When the van stops hard, 800 kg of parcels slide toward the end of the cargo room. Two crosswise rails at each end must hold them off a thin sheet wall.

Heights are from the cargo floor. The rails' centres are at 135 and 695 mm. At each side stands an aluminium corner post; the posts' inner faces are 1,190 mm apart. The sheet wall is glued to the rails' outer side. A service cover in it fills the heights from 165 to 665 mm and must come off past them. The rails may take no more than 60 mm from the room's length.

Design for 0.8 g, or 6.3 kN, spread along the rails and normally shared by the two. One rail alone must survive it without staying bent. The frame is welded aluminium, indoors and dry. 8,000 a year.

It is a beam between two aluminium posts, so I use 6063-T6 box section, sawn square to 1,190 mm and welded in. The section is 50 x 35 x 3 mm.

Which way it lies matters. With the 50 mm side along the van the section modulus is 6,350 mm³. Shared load gives 3,150 N x 1,190 mm / 8 = 469 Nm and 74 MPa. If one rail takes it all, that becomes 148 MPa, still under the alloy's yield of about 170 MPa. With the 35 mm side along the van it would be 184 MPa, and the rail would stay bent.

Standing 35 mm high, it also leaves about 12 mm to the service cover. Under the shared load it bows by about 6 mm, which the thin wall glued to it has to follow. The rail needs no holes.

CAD program (OpenSCAD, mm):

```openscad
// Load rail.

$fn = 96;

BOX_HALF_W = 635;
POST_D = 40;
BEARER = [50, 35, 3];  // width, height, wall
INSIDE_X = BOX_HALF_W - POST_D;

module tube_section(width, height, wall) {
    difference() {
        square([width, height], center = true);
        square([width - 2 * wall, height - 2 * wall], center = true);
    }
}

// A length of box section along x, about its middle.
module box_tube(section, length) {
    rotate([90, 0, 90])
        linear_extrude(height = length, center = true)
            tube_section(section[0], section[1], section[2]);
}

box_tube(BEARER, 2 * INSIDE_X);
```
